Design the cover for the electrical room at the rear of a robot's cast base; 1,000 a year. It is clamped on a gasket 2.5 mm thick, whose seat is 584 × 174 mm, by sixteen M6 screws: from the seat's centre, at x = 0, ±93, ±186, ±279 with y = ±74, and at x = ±279, y = 0. The box's side walls stand at most 351 mm to either side and reach 172 mm below the seat; they need a shield against knocks from pallets. Behind, the face of a connector plate lies 112.5 mm from the centre, and water must drip clear of it. In front, lifting lugs begin at 99 mm. The hall is dusty and wet at times.

One bent sheet can close the room, shield the walls and shed water, so I fold a wide U from 4 mm DC01. Laser and press brake need no tool of their own at this volume, and zinc plating protects the sheet.

The top is 200 mm long. It starts 85 mm before the centre, which leaves 14 mm to the lifting lugs, and ends 115 mm behind it, 2.5 mm past the connector plate's face, so that drops fall clear of that joint.

The skirts stand 706 mm apart inside, about 2 mm off the walls at the widest place. They reach 162 mm below the top's underside and stop short of the walls' lower edge. They also keep water off the gasket's short ends, and stiffen the top there. Both bends have 5 mm inside radius. Sixteen plain 6.6 mm holes take the screws.

The model, in build123d:

```python
"""Base lid. The origin lies 2.5 mm above the seat's centre, on the top's underside; y points to the rear and z up."""

import math
from build123d import *

CLEAR = {3: 3.4, 4: 4.5, 5: 5.5, 6: 6.6, 8: 9, 10: 11, 12: 13.5, 16: 17.5, 24: 28}
LID_L = 170
LID_W = 580
LID_T, LID_BEND, LID_SPAN, LID_EAVE, LID_SKIRT = 4, 5, 706, 30, 162  # the lid reaches just past the connector plate's face, not over its sockets, and down both sides of the box
LID_SCREW_COUNT = 7
COVER_LAP = 22


def polar(r, angle):
    return Vector(r * math.cos(math.radians(angle)), r * math.sin(math.radians(angle)))


def circle_of(d, angles, z=0, start=0):
    """Places on a pitch circle: at the angles given, or so many at even steps."""
    angles = [start + 360 * k / angles for k in range(angles)] if isinstance(angles, int) else angles
    return [Pos(polar(d / 2, a) + Vector(0, 0, z)) for a in angles]


def rim_of(length, width, count):
    """Screws along the two long sides of a cover."""
    return [Pos((length - COVER_LAP) * (k / (count - 1) - 0.5), s * (width - COVER_LAP) / 2) for s in (1, -1) for k in range(count)[::s]]


def lifted(places, z):
    return [p * Pos(0, 0, z) for p in places]


def outline(corners):
    """A face inside corners (x, y) or (x, y, radius)."""
    points, arcs = [Vector(c[0], c[1]) for c in corners], []
    for k, (corner, p) in enumerate(zip(corners, points)):
        back, ahead = (points[k - 1] - p).normalized(), (points[(k + 1) % len(points)] - p).normalized()
        if len(corner) > 2 and corner[2]:
            half = math.radians(back.get_angle(ahead)) / 2
            leg, rise = corner[2] / math.tan(half), corner[2] / math.sin(half) - corner[2]
            arcs.append((p + back * leg, p + (back + ahead).normalized() * rise, p + ahead * leg))
        else:
            arcs.append((p,))
    return joined(arcs)


def joined(arcs):
    edges = []
    for arc, after in zip(arcs, arcs[1:] + arcs[:1]):
        edges += [Edge.make_three_point_arc(*arc)] if len(arc) == 3 else []
        edges.append(Edge.make_line(arc[-1], after[0]))
    return Face(Wire(edges))


LID_SCREWS = rim_of(LID_W, LID_L, LID_SCREW_COUNT) + circle_of(LID_W - COVER_LAP, 2)

x, t, r = LID_SPAN / 2, LID_T, LID_BEND
with BuildPart() as lid:
    with BuildSketch(Plane.XZ.offset(LID_L / 2)):
        add(outline([(x + t, -LID_SKIRT), (x + t, t, r + t), (-x - t, t, r + t), (-x - t, -LID_SKIRT), (-x, -LID_SKIRT), (-x, 0, r), (x, 0, r), (x, -LID_SKIRT)]))
    extrude(amount=-LID_L - LID_EAVE)
    with Locations(*lifted(LID_SCREWS, t)):
        Hole(CLEAR[6] / 2, t)

result = lid.part
```
